Link from shoulder (A2) to elbow (A3) of an indoor welding robot; 300 a year. Datum: A2 axis and the plane of both reducers' output faces; y rearward, z towards A3 at 880.

- A2 output: 170 diameter, twelve M12 on 130, 8 mm dowel at z 48, grease hole at z -30.
- A3 output: 120, twelve M10 on 88, dowel at z 907, grease at z 860.
- Stop blocks: face 12 inboard, centres (53, 177) and (-8, 687), two M10 28 apart (along y; along z), two 12 mm dowels 30 apart crosswise. They take 20 and 6 kN, or 35 and 15 kN in a crash.
- Conduit saddle: face 54 outboard, centre (10, 400), M6 at 90 by 72; its holder, M4 at 62 by 32.
- Switch, inboard: (62, 221), two M4 16 apart. Leads of 3 mm cross at (6, 230) and (56, 616).
- Hub covers: face 54 outboard, 194 diameter on each axis, six M5 on 182.
- Zero plate, inboard: (20, 249), two M3 42 apart, tilted 15 degrees with the rear one lower. M5 threads, inboard: (75, 438) and (75, 452) for screws 8 long, and a spare at (75, 344).

Peak moments: 3600 N m in plane, 2450 sideways. Keep it light.

The arm has to be light and stiff both ways, so it's a closed box, sand cast in A356 round one core and heat treated to T6. The two mounting faces make it 66 mm thick. Faces are 9 mm and the waist is about 155 wide, so 3600 N m gives about 28 MPa in plane. The two round recesses in the inner face tie both sides of the beam together. Through one of them, 2450 N m sideways gives about 50 MPa.

Each hub has a pocket from outside, which leaves 20 mm of metal under the reducer screws and lets a tool reach them. Both reducer seats are milled in one clamping, which keeps the axes parallel. Solid pads stand behind the stop blocks, where the thin wall couldn't hold M10 threads and dowels. Two 44 mm holes in the outer face support the core and let the sand out, and take press-in caps.

CAD program (CadQuery, mm):

```python
"""Lower arm. x points inboard, and the plane of the reducers' output faces is x = -104; y and z are the brief's."""

import math
import cadquery as cq

ARM_LENGTH = 880
A3_AT = (0, ARM_LENGTH)
DRAFT = 2
LEAD_IN = 0.8
ALU_WALL = 7
ARM_WALL = 9
DRILL_POINT = 140
DOWEL = (8, 20)
DOWEL_SPARE = 0.5  # a link's dowel hole is this much deeper than half the dowel
PITCH = {3: 0.5, 4: 0.7, 5: 0.8, 6: 1, 8: 1.25, 10: 1.5}
CLEAR = {10: 11, 12: 13.5}


class Hub(tuple):
    """A round end of an outline, by its centre; plain triples are corners with their radius."""


def polar(r, angle, at=(0, 0)):
    return at[0] + r * math.cos(math.radians(angle)), at[1] + r * math.sin(math.radians(angle))


def ring(pcd, count, start=0, at=(0, 0)):
    return [polar(pcd / 2, start + 360 * k / count, at) for k in range(count)]


def grid(half_a, half_b, at=(0, 0)):
    return sorted({(at[0] + i * half_a, at[1] + j * half_b) for i in (-1, 1) for j in (-1, 1)})


def box_corners(a0, b0, a1, b1, r):
    return [(a0, b0, r), (a1, b0, r), (a1, b1, r), (a0, b1, r)]


def headings(circles):
    return [math.atan2(d - b, c - a) + math.asin((r - s) / math.hypot(c - a, d - b))
            for (a, b, r), (c, d, s) in zip(circles, circles[1:] + circles[:1])]


def touch(circle, heading):
    a, b, r = circle
    return a + r * math.sin(heading), b - r * math.cos(heading)


def outline(corners, level, inset=0):
    """A wire of straights and tangent arcs at x = level, anticlockwise through corners and hubs, set in by `inset`."""
    out = headings([c if isinstance(c, Hub) else (c[0], c[1], 0) for c in corners])
    circles = []
    for k, corner in enumerate(corners):
        a, b, r = corner
        if not isinstance(corner, Hub):
            turn = math.remainder(out[k] - out[k - 1], math.tau)
            r, middle = math.copysign(r, turn), out[k - 1] + turn / 2
            a, b = a - r * math.sin(middle) / math.cos(turn / 2), b + r * math.cos(middle) / math.cos(turn / 2)
        circles.append((a, b, r - inset))
    path = cq.Workplane("YZ", origin=(level, 0, 0)).moveTo(*touch(circles[0], out[-1]))
    for k, circle in enumerate(circles):
        turn = (out[k] - out[k - 1]) % math.tau - math.tau * (circle[2] < 0)
        path = path.threePointArc(touch(circle, out[k - 1] + turn / 2), touch(circle, out[k]))
        path = path.lineTo(*touch(circles[(k + 1) % len(circles)], out[k]))
    return path.close()


def slab(corners, levels, parting):
    """An outline drawn along x through the levels, with draft away from the parting."""
    lean = math.tan(math.radians(DRAFT))
    wires = [outline(corners, level, abs(level - parting) * lean).val() for level in levels]
    return cq.Workplane(obj=cq.Solid.makeLoft(wires, True))


def lathed(way, level, spots, profile):
    """Solids of an (r, z) profile at each (y, z) spot; the profile's z runs from `level` along +x or -x."""
    solid = (cq.Workplane("XY").polyline([(level + way * z, r) for r, z in profile]).close()
             .revolve(360, (0, 0, 0), (1, 0, 0)).val())
    return cq.Workplane(obj=cq.Compound.makeCompound([solid.translate(cq.Vector(0, a, b)) for a, b in spots]))


def post(low, high, d, spots, top=None):
    """Round posts along x; `top` is their diameter at `high` if they taper."""
    return lathed(1, 0, spots, [(0, low), (d / 2, low), ((top or d) / 2, high), (0, high)])


def drilled(way, level, spots, d, depth, drill, shoulder):
    """Holes of diameter d to `depth`, and of the drill's diameter to its shoulder."""
    r, core = d / 2, drill / 2
    tip = shoulder + core / math.tan(math.radians(DRILL_POINT / 2))
    profile = [(0, -tip), (core, -shoulder)]
    if shoulder > depth:
        profile.append((core, -depth))
    return lathed(way, level, spots, [*profile, (r, -depth), (r, 0), (0, 0)])


def tapped(way, level, spots, size, reach):
    """Threads for screws that reach so far in."""
    pitch = PITCH[size]
    depth = reach + 2 * pitch
    return drilled(way, level, spots, size, depth, round((size - pitch) * 20 + 0.01) / 20, depth + 2 * pitch)


def jig_reamed(way, level, spots, d, depth):
    """In a jig the reamer goes as deep as the drill."""
    return drilled(way, level, spots, d, depth, round(d - 0.2, 2), depth)


CYCLOID_OUT = 42
JOINT_SEAT = -62
CARRIER_BOLTS = 12
SWITCH_SCREWS = grid(8, 0)
HOLDER_SCREWS = grid(31, 16)
ZERO_T = 1.5
ZERO_SCREWS = grid(21, 0)
LEAD_D = 3


def shifted(spots, at):
    return [(a + at[0], b + at[1]) for a, b in spots]


STOP_AT = (3, 0)
STOP_SCREWS = grid(14, 0, STOP_AT)
STOP_DOWELS, STOP_DOWEL, STOP_DOWEL_IN = grid(0, 15, STOP_AT), (12, 30), 12
ARM_IN, ARM_OUT = -92, -158
A2_BLOCK_AT, A3_BLOCK_AT = (50, 177), (-8, ARM_LENGTH - 190)


def seen_from_side(spots):
    """Spots of both stop blocks; A3's block is turned by -90 degrees."""
    return shifted(spots, A2_BLOCK_AT) + shifted([(b, -a) for a, b in spots], A3_BLOCK_AT)


ARM_MIDDLE, ARM_SEAT, ARM_POCKET, ARM_POCKET_D = (ARM_IN + ARM_OUT) / 2, JOINT_SEAT - CYCLOID_OUT, -124, 168
ARM_SHAPE = [Hub((0, 0, 126)), (90, 270, 900), (90, 640, 1200), Hub((*A3_AT, 110)), (-64, 610, 900), (-68, 300, 800)]
ARM_ROOM = [(-103, 72, 8), (108, 72, 8), (82, 272, 600), (82, 640, 600), (94, 812, 8), (-90, 812, 8), (-56, 610, 700), (-60, 302, 600)]
ARM_RECESSES, RECESS_D = [(24, 330), (24, 580)], 78  # their walls tie the beam's two sides together
CORE_HOLES, CORE_D, CAP_D, CAP_T = [(-20, 160), (10, 745)], 44, 50, 3  # in the outer face, and capped
ARM_FLAT, ARM_SCREWS, ARM_SPARE = box_corners(-69, 350, -40, 421, 4), [(75, 438), (75, 452)], (75, 344)  # a flat on the front edge; screws and a spare thread at the rear one
HUB_COVER_D = 194
HUB_COVER_BOLTS = ring(182, 6)
SADDLE_AT, SADDLE_BOLTS = (10, 400), grid(45, 36)
ARM_SWITCH_AT = (62, 221)
ARM_LEAD_HOLES, ARM_ZERO_AT, ARM_ZERO_TURN = [(6, 230), (56, 616)], (20, 249), -15
HUBS_AT = [(0, 0), A3_AT]
ARM_HUBS = [((0, 0), 170, 130, 12, 60), (A3_AT, 120, 88, 10, 40)]  # centre, carrier, out_pcd, out_bolt, crank_pcd


def arm_outside():
    body = (slab(ARM_SHAPE, [ARM_OUT, ARM_MIDDLE, ARM_IN], ARM_MIDDLE)
            .faces("<X").edges().fillet(10)
            .faces(">X").edges().fillet(8))
    pocket = [(0, -ARM_POCKET + 2), (ARM_POCKET_D / 2 - 4, -ARM_POCKET + 2), (ARM_POCKET_D / 2 - 1, -ARM_POCKET + 5),
              (ARM_POCKET_D / 2, -ARM_OUT + 2), (0, -ARM_OUT + 2)]
    return (body.union(slab(ARM_FLAT, [ARM_MIDDLE, ARM_IN], ARM_MIDDLE))
            .cut(post(ARM_IN, ARM_OUT + ARM_WALL, RECESS_D, ARM_RECESSES, top=RECESS_D - 6))
            .cut(lathed(-1, 0, HUBS_AT, pocket)))


def arm_room():
    """The hollow of the beam"""
    low, high = ARM_OUT + ARM_WALL, ARM_IN - ARM_WALL
    return (outline(ARM_ROOM, low).extrude(high - low)
            .faces("<X").edges().fillet(5)
            .faces(">X").edges().fillet(5)
            .cut(post(ARM_OUT, ARM_IN, HUB_COVER_D + 2, HUBS_AT))
            .cut(post(ARM_IN, ARM_OUT, RECESS_D + 2 * ALU_WALL, ARM_RECESSES, top=RECESS_D + 2 * ALU_WALL - 7))
            .cut(post(ARM_IN - 28, ARM_IN, 56, seen_from_side([STOP_AT])))
            .cut(post(ARM_OUT, ARM_OUT + 20, 18, shifted(SADDLE_BOLTS, SADDLE_AT)))
            .union(post(ARM_OUT - 1, ARM_OUT + ARM_WALL + 1, CORE_D, CORE_HOLES)))


arm = arm_outside().cut(arm_room())

# Seats, bolts, dowels and grease ways of the two reducers
arm = arm.cut(post(ARM_POCKET, ARM_POCKET - 4, ARM_POCKET_D - 10, HUBS_AT))
for at, carrier, out_pcd, out_bolt, crank_pcd in ARM_HUBS:
    r, depth = carrier / 2, ARM_IN - ARM_SEAT
    port = [polar(crank_pcd / 2, -90, at)]  # at the lowest crank
    arm = (arm.cut(lathed(1, ARM_IN, [at], [(0, -depth), (r, -depth), (r, -LEAD_IN), (r + LEAD_IN, 0), (0, 0)]))
           .cut(jig_reamed(1, ARM_SEAT, [polar(out_pcd / 2 - 17, 90, at)], DOWEL[0], DOWEL[1] / 2 + DOWEL_SPARE))
           .cut(post(ARM_SEAT + 1, ARM_POCKET - 3, CLEAR[out_bolt], ring(out_pcd, CARRIER_BOLTS, 90, at)))
           .cut(tapped(-1, ARM_POCKET, port, 8, 8))
           .cut(post(ARM_POCKET, ARM_SEAT + 0.5, 6, port))
           .cut(tapped(-1, ARM_OUT, shifted(HUB_COVER_BOLTS, at), 5, 9)))

# Inner face
arm = (arm.cut(tapped(1, ARM_IN, seen_from_side(STOP_SCREWS), 10, 18))
       .cut(jig_reamed(1, ARM_IN, seen_from_side(STOP_DOWELS), STOP_DOWEL[0], STOP_DOWEL[1] - STOP_DOWEL_IN + 0.5))
       .cut(tapped(1, ARM_IN, shifted(SWITCH_SCREWS, ARM_SWITCH_AT), 4, ARM_WALL + 1))
       .cut(tapped(1, ARM_IN, [*ARM_SCREWS, ARM_SPARE], 5, ARM_WALL + 1))
       .cut(tapped(1, ARM_IN, [polar(x, ARM_ZERO_TURN, ARM_ZERO_AT) for x, _ in ZERO_SCREWS], 3, 6 - ZERO_T)))

# Outer face, and the leads' way through
arm = (arm.cut(post(ARM_OUT, ARM_OUT + CAP_T, CAP_D, CORE_HOLES))
       .cut(tapped(-1, ARM_OUT, shifted(SADDLE_BOLTS, SADDLE_AT), 6, 12))
       .cut(tapped(-1, ARM_OUT, shifted(HOLDER_SCREWS, SADDLE_AT), 4, ARM_WALL + 1))
       .cut(post(ARM_OUT - 1, ARM_IN + 1, LEAD_D + 4, ARM_LEAD_HOLES)))

result = arm
```
